A robot arm turns about this fixed post. Everything above the base hangs on it, and the cables pass through it.

Heights from the base's top face:
- Base: 76 mm locating bore, 6 mm deep; seven M12 screws and one 12 mm dowel from below, equally spaced on a 98 mm circle.
- Lip seal for a 130 mm shaft, from 13 to 25 mm.
- Crossed-roller bearing, 120 mm bore, from 29 to 54 mm; its inner ring must be clamped.
- A fixed ring gear sits at 62 mm, centred on 120 mm, with the same screw pattern from above; the joint must keep oil in. The gear's skirt reaches down to 54.5 mm, and a shim, nominally 0.5 mm, fills the gap to the bearing's inner ring.
- A 56 mm cable tube turns inside, ±180°.
- Loads: 3 kN m overturning, 900 N m torque, 3 kN down.
- 20 a year.

Threads from both ends, a bearing seat and a cable way have to share one ring of metal. The bore is 64 mm, which leaves 4 mm round the turning tube. That puts the 98 mm screw circle near the middle of the wall, with 11 mm between threads and bore and 5 mm to the bearing seat.

The two sets of holes are 22.5° apart. They are also shallow enough not to meet: each thread is 22 mm deep in a body 62 mm tall. At 55 kN per screw and a friction of 0.12, seven screws hold 2.3 kN m against the 900 N m.

Outside, a 130 mm collar carries the seal's lip, and its upper edge is the bearing's shoulder. The gear clamps the ring from above. A 114 mm step at the top makes room for an O-ring.

42CrMo4 gives strong threads. The post is turned from hollow bar.

The part in build123d (millimetres):

```python
"""Waist post. z = 0 is the base's underside, 196 below its top face."""

import math
from functools import cache
from build123d import *

HANGS = (Align.CENTER, Align.CENTER, Align.MAX)
CUT = Mode.SUBTRACT
UP, DOWN = Rot(0, 0, 0), Rot(180, 0, 0)


def polar(radius, angle):
    return radius * math.cos(math.radians(angle)), radius * math.sin(math.radians(angle))


def circle_of(centre, diameter, count, start=0):
    return [centre * Pos(*polar(diameter / 2, start + 360 * k / count)) for k in range(count)]


def within(frame, places, lift=0):
    """The places as seen from outside the frame, each raised by lift along its own axis."""
    return [frame * place * Pos(0, 0, lift) for place in places]


def grip(diameter):
    """The interference of a bearing's ring: about that of m5 on a journal, or N7 in a housing."""
    return 0.01 if diameter < 45 else 0.02 if diameter < 80 else 0.03


PITCH = {3: 0.5, 4: 0.7, 5: 0.8, 6: 1, 8: 1.25, 10: 1.5, 12: 1.75, 16: 2}
BEARINGS = {  # bore, outside, width, as sold
    "RB12025": (120, 180, 25, "crossed roller bearing RB12025, preloaded"),
    "7914": (70, 100, 16, "angular contact bearing 7914"),
    "61818": (90, 115, 13, "ball bearing 61818-2RS"),
    "32004": (20, 42, 15, "taper roller bearing 32004"),
    "NJ203": (17, 40, 12, "cylindrical roller bearing NJ203"),
    "32005": (25, 47, 15, "taper roller bearing 32005"),
    "BS2205": (25, 52, 23, "sealed spherical roller bearing BS2-2205-2RS"),
    "7912": (60, 85, 13, "angular contact bearing 7912, sealed"),
    "61814": (70, 90, 10, "ball bearing 61814-2RS"),
    "6805": (25, 37, 7, "BEARING 6805"),
    "32904": (20, 37, 12, "taper roller bearing 32904"),
    "6000": (10, 26, 8, "BEARING 6000"),
    "7808": (40, 52, 7, "angular contact bearing 7808, of a pair matched back to back"),
    "22209": (45, 85, 23, "spherical roller bearing 22209"),
    "32014": (70, 110, 25, "taper roller bearing 32014"),
    "32012": (60, 95, 23, "taper roller bearing 32012"),
}
LIGHT_FITS = {"RB12025": (-0.01, -0.01), "61818": (0.01, -0.01), "61814": (-0.01, 0.01)}
SLIDING_FITS = dict.fromkeys(("32004", "NJ203"), (0.01, -0.01))
SLIDING_JOURNALS = {size: (-0.01, grip(BEARINGS[size][1])) for size in ("7914", "32005")}
FITS = {size: (LIGHT_FITS | SLIDING_FITS | SLIDING_JOURNALS).get(size, (grip(bore), grip(outside))) for size, (bore, outside, *_) in BEARINGS.items()}
SEATS = {size: (bore + FITS[size][0], outside - FITS[size][1], *rest) for size, (bore, outside, *rest) in BEARINGS.items()}
SEALS = {"waist": (130, 160, 12), "sleeve": (60, 75, 8), "shoulder": (70, 90, 7), "elbow": (32, 47, 7), "roll": (70, 85, 8), "bend": (70, 78, 5),
         "flange": (45, 52, 4), "spindle": (80, 115, 10), "trunnion": (45, 72, 8)}
GROOVE_DEPTH = 1.5
LEAD_IN = 0.5  # chamfer of seats and shaft ends
SLIP = 0.04  # comes off a spigot or pin that is pushed in by hand
BASE_BOSS = 196
POST_BORE, POST_SPIGOT, POST_PCD, POST_STEP, POST_TOP = 64, 76, 98, 114, 258
POST_BOLTS = circle_of(UP, POST_PCD, 8)  # the first place takes a dowel
WAIST_GEAR_BOLTS = circle_of(UP, POST_PCD, 8, 22.5)
WAIST_BEARING_Z = 225


def half_section(start, outside, inside=(), lead=LEAD_IN):
    """Half section of a turned piece, upward from z = start. A step is (diameter, z of its end), a cone (diameter, diameter, z).
    Square outer corners get the lead-in chamfer."""
    def flank(steps):
        points, z = [], start
        for step in steps:
            points += [(step[0] / 2, z), (step[-2] / 2, step[-1])]
            z = step[-1]
        return list(dict.fromkeys(points))

    points = [Vector(p) for p in flank(outside) + flank(inside or [(0, outside[-1][-1])])[::-1]]
    on_axis = [p for p in points if p.X == 0]
    corners = []
    for k, p in enumerate(points):
        a, b = p - points[k - 1], points[(k + 1) % len(points)] - p
        if lead and p not in on_axis and a.cross(b).Z > 0 and abs(a.dot(b)) < 1e-6 and min(a.length, b.length) > 2.5 * lead:
            corners += [p - a.normalized() * lead, p + b.normalized() * lead]
        else:
            corners.append(p)
    return Plane.XZ * Face(Wire.make_polygon(corners))


def drill(places, diameter, depth):
    with Locations(*places):
        Cylinder(diameter / 2, depth, align=HANGS, mode=CUT)


def tap(places, size, depth, drilled=None):
    """Metric threads, drilled three pitches deeper unless another depth is given."""
    drill(places, size - PITCH[size], drilled or depth + 3 * PITCH[size])
    drill(places, size, depth)


def dowel_holes(places, size, depth):
    """Reamed blind holes, with the drill's point."""
    drill(places, size, depth)
    with Locations(*within(UP, places, -depth)):
        Cone(0, size / 2, 0.3 * size, align=HANGS, mode=CUT)


@cache
def make_waist_post():
    with BuildPart() as post:
        revolve(half_section(BASE_BOSS - 5, [(POST_SPIGOT - SLIP, BASE_BOSS), (SEALS["waist"][0], WAIST_BEARING_Z), (SEATS["RB12025"][0], POST_TOP - GROOVE_DEPTH),
                                             (POST_STEP, POST_TOP)], [(POST_BORE, POST_TOP)]))
        tap([Pos(0, 0, BASE_BOSS) * bolt * DOWN for bolt in POST_BOLTS[1:]], 12, 22)
        dowel_holes([Pos(0, 0, BASE_BOSS) * POST_BOLTS[0] * DOWN], 12, 16)
        tap(within(Pos(0, 0, POST_TOP), WAIST_GEAR_BOLTS[1:]), 12, 22)
        dowel_holes([Pos(0, 0, POST_TOP) * WAIST_GEAR_BOLTS[0]], 12, 16)
    return post.part


result = make_waist_post()
```
